Front half of a three-pole breaker's insulating case, for 690 V and 8 kV impulse. Millimetres: x from the middle pole, y forward from the joint, z from the underside.

- Pole parts: 81.8 wide, pitch 95. Contact cages turn on 12 mm trunnions at y 0, z 73. Their faces stand 19 mm before this axis and their tops 130 mm above it; opened, they lean 12.3° forward. Their links cross the front face, y 64, at z 134–178; arc gas must not follow.
- Rear half: M6 bolts, x ±47.5, z 22/108/238.
- Main shaft: diameter 20, y 82, z 170. Bearing screws M6, x ±47.5, z 148.5/191.5; 1.05 kN forward per pole.
- Closing spring: diameter 47, z 30, seat y −23, 2.28 kN.
- Chutes on top, z 300: M5, y 58, ±25 from each pole.
- Side plates, 288 apart: M6, y 55.5, z 38/160/216.
- Front M6, x/z: ±143.5/287, ±134/11.5, 92.5/33, 92.5/118.
- Front M5: ±85/291, 98/257, 134/257, −115/47.25, −79/47.25, −115/262.25, −79/262.25.
- Buffers, diameter 20: ±76/202.
- Sensor leads: −130.5/71, −35.5/63, 59.5/63.
- 3,000 yearly.

Arcs burn inside this part while a spring mechanism pulls on its front. It is compression-moulded in BMC, a thermoset that insulates and does not melt.

The joint runs through the trunnions' axis, so finished cages are laid into half bores. Cells 83 mm wide leave 12 mm walls between poles. Tongues 4 mm high on these walls enter the rear half and lengthen the creepage path, except past their ends, as at the trunnions and the bolt holes: there it stays 12 mm. That is enough: at pollution degree 3, 690 V needs at most 10 mm of creepage and 8 kV needs 8 mm of clearance.

Each link passes a window of 23 x 44 mm. A collar round it and a shelf above fit closely to the opened cage, which keeps arc gas off the mechanism.

The closing spring sits in a well that reaches through the joint into the rear half. Its walls, about 4 mm thick, carry 2,280 N / 925 mm² = 2.5 MPa.

Threads are brass inserts pressed into moulded holes. With the contacts closed, the four at the shaft's bearings take at most 3 x 1.05 kN / 4 = 790 N each. Over the insert's 8 mm diameter and 9 mm length that is 3.5 MPa of shear.

CAD program (build123d, mm):

```python
"""Front case. Here y runs backward, with the joint at y 214, and the underside is at z 52."""

import math
from build123d import *

O = (0, 0)
SIDES = (-1, 1)


def polar(r, angle, about=O):
    return (about[0] + r * math.cos(math.radians(angle)), about[1] + r * math.sin(math.radians(angle)))


def bearing(a, b):
    return math.degrees(math.atan2(b[1] - a[1], b[0] - a[0]))


def swung(point, angle, about=O):
    return polar(math.dist(about, point), bearing(about, point) + angle, about)


def seen_from(origin, point):
    return (point[0] - origin[0], point[1] - origin[1])


def elbow(a, ra, b, rb, side):
    """Where links of ra from a and rb from b meet; side 1 is left of the line from a to b."""
    span = math.dist(a, b)
    return polar(ra, bearing(a, b) + side * math.degrees(math.acos((ra**2 + span**2 - rb**2) / (2 * ra * span))), a)


DRAFT, LEAST_DRAFT = 1, 0.5
CLEAR = {3: 3.4, 4: 4.5, 5: 5.5, 6: 6.6, 8: 9, 10: 11}  # clearance holes
INSERTS = {4: (5.6, 6), 5: (6.4, 8), 6: (8, 9)}  # brass inserts in thermosets: root of the knurl, length
POLE_PITCH = 95
POLES = (-POLE_PITCH, 0, POLE_PITCH)
LOWER_Z = 125
COVER_SCREWS = [(143.5, 339), (134, 63.5)]
TRIP_X, TRIP_Z = (-137.5, -56.5), (84, 318.5)
CASE_X, CASE_FRONT, CASE_SPLIT, CASE_BACK, CASE_Z, CASE_WALL = 144, 150, 214, 285, (52, 352), 12
CELL_W, CELL_FLOOR = 83, 60
CASE_BOLTS = [(x, z) for x in (-POLE_PITCH / 2, POLE_PITCH / 2) for z in (74, 160, 290)]
BOLT_SLEEVE = (6.1, 8, 60)  # insulates each bolt across the parting
CHEEK_SCREWS, CHEEK_BOSS = [(y, z) for y in (CASE_FRONT + 8.5, CASE_BACK - 8.5) for z in (90, 212, 268)], 16
CAGE_AT = (CASE_SPLIT, LOWER_Z)
TRUNNION_D = 12
CAGE_EYE = (-28, 90)
LINK_WINDOW, LINK_WINDOW_Z = (23, 44), 208
SENSOR_LEADS = (-35.5, LOWER_Z - 19)
SENSOR_Z = 115
LEAD_HOLES = [(x + SENSOR_LEADS[0], z) for x, z in zip(POLES, (123, SENSOR_Z, SENSOR_Z))]
TONGUES = ((60, 115), (135, 346))
LID_SCREWS = [(x, y) for x in (-25, 25) for y in (CASE_FRONT + 6, CASE_BACK - 6)]
PLUG_SCREWS = [(-85, 343), (85, 343)]
MAIN_AT = (132, 222)
MAIN_D = 20
MAIN_SWING = 55
POLE_CRANK, POLE_CRANK_OPEN = 26, -72
BUFFER_AT = (76, 254)
BUFFER_D = 20
BUFFER_SUNK = 3
CLOSER_Z = 82
WELL_Y = 237
TRIP_MIDDLE = (sum(TRIP_X) / 2, sum(TRIP_Z) / 2)
TRIP_FEET = [(x, z) for x in (-18, 18) for z in (-102, 113)]
AUX_SCREWS = [(98, 309), (134, 309)]
GEARBOX_SCREWS = [(92.5, 85), (92.5, 170)]
POLE_PIN = polar(POLE_CRANK, POLE_CRANK_OPEN, MAIN_AT)
POLE_LINK = round(math.dist(seen_from(CAGE_AT, swung(POLE_PIN, MAIN_SWING, MAIN_AT)), CAGE_EYE), 1)
CAGE_PIN = elbow(CAGE_AT, math.hypot(*CAGE_EYE), POLE_PIN, POLE_LINK, -1)
CAGE_SWING = bearing(CAGE_AT, CAGE_PIN) - bearing(O, CAGE_EYE)
BEARING_BOLTS = 43
BEARING_SCREWS = [(side * POLE_PITCH / 2, MAIN_AT[1] + end * BEARING_BOLTS / 2) for side in SIDES for end in SIDES]
FRONT_INSERTS = {6: [*BEARING_SCREWS, *GEARBOX_SCREWS, *[(side * x, z) for side in SIDES for x, z in COVER_SCREWS]],
                 5: [*AUX_SCREWS, *PLUG_SCREWS, *[(TRIP_MIDDLE[0] + x, TRIP_MIDDLE[1] + z) for x, z in TRIP_FEET]]}


def in_cage(point):
    return polar(math.hypot(*point), bearing(O, point) + CAGE_SWING, CAGE_AT)


PLANES = {"X": Plane.YZ, "Y": Plane.XZ, "Z": Plane.XY}
WAYS = {"X": Vector(1, 0, 0), "Y": Vector(0, 1, 0), "Z": Vector(0, 0, 1)}


def rect(u0, u1, v0, v1, r=0):
    with BuildSketch(mode=Mode.PRIVATE) as sketch:
        with Locations(((u0 + u1) / 2, (v0 + v1) / 2)):
            if r:
                RectangleRounded(abs(u1 - u0), abs(v1 - v0), r)
            else:
                Rectangle(abs(u1 - u0), abs(v1 - v0))
    return sketch.sketch


def rects(wide, high, centres, r=0):
    return [rect(u - wide / 2, u + wide / 2, v - high / 2, v + high / 2, r) for u, v in centres]


def discs(d, centres=(O,)):
    with BuildSketch(mode=Mode.PRIVATE) as sketch:
        with Locations(*centres):
            Circle(d / 2)
    return sketch.sketch


def poly(points, r=0):
    """A polygon with corners of radius r; a point's third number is a radius of its own."""
    corners = [p[:2] for p in points]
    left_turning = sum(a[0] * b[1] - a[1] * b[0] for a, b in zip(corners, corners[1:] + corners[:1])) > 0
    with BuildSketch(mode=Mode.PRIVATE) as sketch:
        Polygon(*(corners if left_turning else corners[::-1]), align=None)
        for point in points:
            if radius := point[2] if len(point) > 2 else r:
                fillet(sketch.vertices().sort_by_distance((*point[:2], 0))[0], radius)
    return sketch.sketch


def pad(axis, start, end, sketches, draft=0, mode=Mode.ADD):
    """Extrudes sketches along an axis from start to end; with draft they narrow toward the end."""
    way = WAYS[axis] * math.copysign(1, end - start)
    place = Location(WAYS[axis] * start) * PLANES[axis].location
    faces = [face.moved(place) for sketch in (sketches if isinstance(sketches, list) else [sketches]) for face in sketch.faces()]
    extrude([face if face.normal_at().dot(way) > 0 else -face for face in faces], abs(end - start), dir=way, taper=draft, mode=mode)


def pocket(axis, start, end, sketches, draft=0):
    pad(axis, start, end, sketches, draft, Mode.SUBTRACT)


def holes(axis, start, end, d, centres=(O,), draft=0):
    pocket(axis, start, end, discs(d, centres), draft)


def insert_holes(axis, start, end, d, centres):
    holes(axis, start, end, INSERTS[d][0], centres, LEAST_DRAFT)


def both(points):
    """Points and their mirror images across the middle."""
    return [(side * u, v) for side in SIDES for u, v in points]


def row(count, pitch):
    return [(k - (count - 1) / 2) * pitch for k in range(count)]


def case_half(face):
    """Three cells, open at the parting and at the top. Slides form the flat sides."""
    way = math.copysign(1, face - CASE_SPLIT)
    low, high = CASE_Z
    fall = abs(face - CASE_SPLIT) * math.tan(math.radians(LEAST_DRAFT))
    pad("X", -CASE_X, CASE_X, poly([(CASE_SPLIT, low), (face, low + fall), (face, high), (CASE_SPLIT, high)]))
    pocket("Y", CASE_SPLIT, face - way * CASE_WALL, [rect(x - CELL_W / 2, x + CELL_W / 2, CELL_FLOOR, high + 20, 4) for x in POLES], LEAST_DRAFT)
    for x in POLES:
        holes("X", x - CELL_W / 2 - 4.5, x + CELL_W / 2 + 4.5, TRUNNION_D + 0.3, [CAGE_AT])
    pad("Y", CASE_SPLIT, CASE_SPLIT + 4.2 + 0.2 * way, tongues(0.15 * (way > 0)), 3, Mode.SUBTRACT if way > 0 else Mode.ADD)
    holes("Y", CASE_SPLIT, face, CLEAR[6] + 1.1, CASE_BOLTS, LEAST_DRAFT)
    holes("Y", CASE_SPLIT - 4 * way, CASE_SPLIT + way * (BOLT_SLEEVE[2] / 2 + 0.2), BOLT_SLEEVE[1] + 0.65, CASE_BOLTS, LEAST_DRAFT)
    cheek_screws = [p for p in CHEEK_SCREWS if way * (p[0] - CASE_SPLIT) > 0]
    pad("Y", face - way * CASE_WALL, face - way * (CHEEK_BOSS + 1), rects(12, CHEEK_BOSS, both([(CASE_X - 9, z) for _, z in cheek_screws]), 3), DRAFT)
    for side in SIDES:
        insert_holes("X", side * CASE_X, side * (CASE_X - INSERTS[6][1] - 2), 6, cheek_screws)
    insert_holes("Z", high, high - 14, 5, [(pole + x, y) for pole in POLES for x, y in LID_SCREWS if way * (y - CASE_SPLIT) > 0])


def tongues(play):
    """They locate the halves and, except past their ends and at the bolt holes, lengthen the creepage path from cell to cell."""
    return [rect(x - 2 - play, x + 2 + play, low - play, high + play, 1.5) for x in row(2, POLE_PITCH) for low, high in TONGUES]


with BuildPart() as part:
    case_half(CASE_FRONT)
    pad("Y", CASE_SPLIT, CASE_FRONT, rects(15, 20, both(COVER_SCREWS[:1]), 5), LEAST_DRAFT)  # bosses for the cover's pillars
    # Well of the closing spring, with the socket of its seat
    pad("Y", CASE_FRONT + CASE_WALL, WELL_Y + 12, rect(-30, 30, CASE_Z[0] + 0.6, 112, 12), LEAST_DRAFT)
    pocket("Y", CASE_FRONT, WELL_Y, rect(-25.5, 25.5, CASE_Z[0] + 4.5, 107.5, 10), LEAST_DRAFT)
    holes("Y", WELL_Y, WELL_Y + 8, 20, [(0, CLOSER_Z)])
    # The opened cage shuts the arc's gas off from the pole link's window: its top runs under a shelf, and its face covers a collar
    wall, windows = CASE_FRONT + CASE_WALL, [(x, LINK_WINDOW_Z) for x in POLES]
    for x in POLES:
        pad("X", x - CELL_W / 2, x + CELL_W / 2, poly([(wall, 248.5), (188, 254), (188, 257), (wall, 258)]))
    with BuildPart():
        pad("Y", wall, CASE_SPLIT, rects(LINK_WINDOW[0] + 8, LINK_WINDOW[1] + 8, windows, 7), DRAFT)
        pad("X", -CASE_X, CASE_X, poly([(wall, 170), in_cage((-21, 50)), in_cage((-21, 125)), (wall, 242)]), mode=Mode.INTERSECT)
    pocket("Y", CASE_FRONT, 185, rects(*LINK_WINDOW, windows, 3), LEAST_DRAFT)
    holes("Y", CASE_FRONT, CASE_FRONT + CASE_WALL, 7, LEAD_HOLES, DRAFT)  # for the transformers' leads
    pad("Y", CASE_FRONT, MAIN_AT[0] + MAIN_D / 2 + 0.1, rects(10, MAIN_D - 0.4, both([(POLE_PITCH / 2, MAIN_AT[1])])), DRAFT)  # saddles behind the main shaft
    holes("Y", CASE_FRONT, CASE_FRONT + BUFFER_SUNK, BUFFER_D + 0.3, both([BUFFER_AT]), DRAFT)
    for d, centres in FRONT_INSERTS.items():
        insert_holes("Y", CASE_FRONT, CASE_FRONT + INSERTS[d][1] + 0.8, d, centres)

result = part.part
```
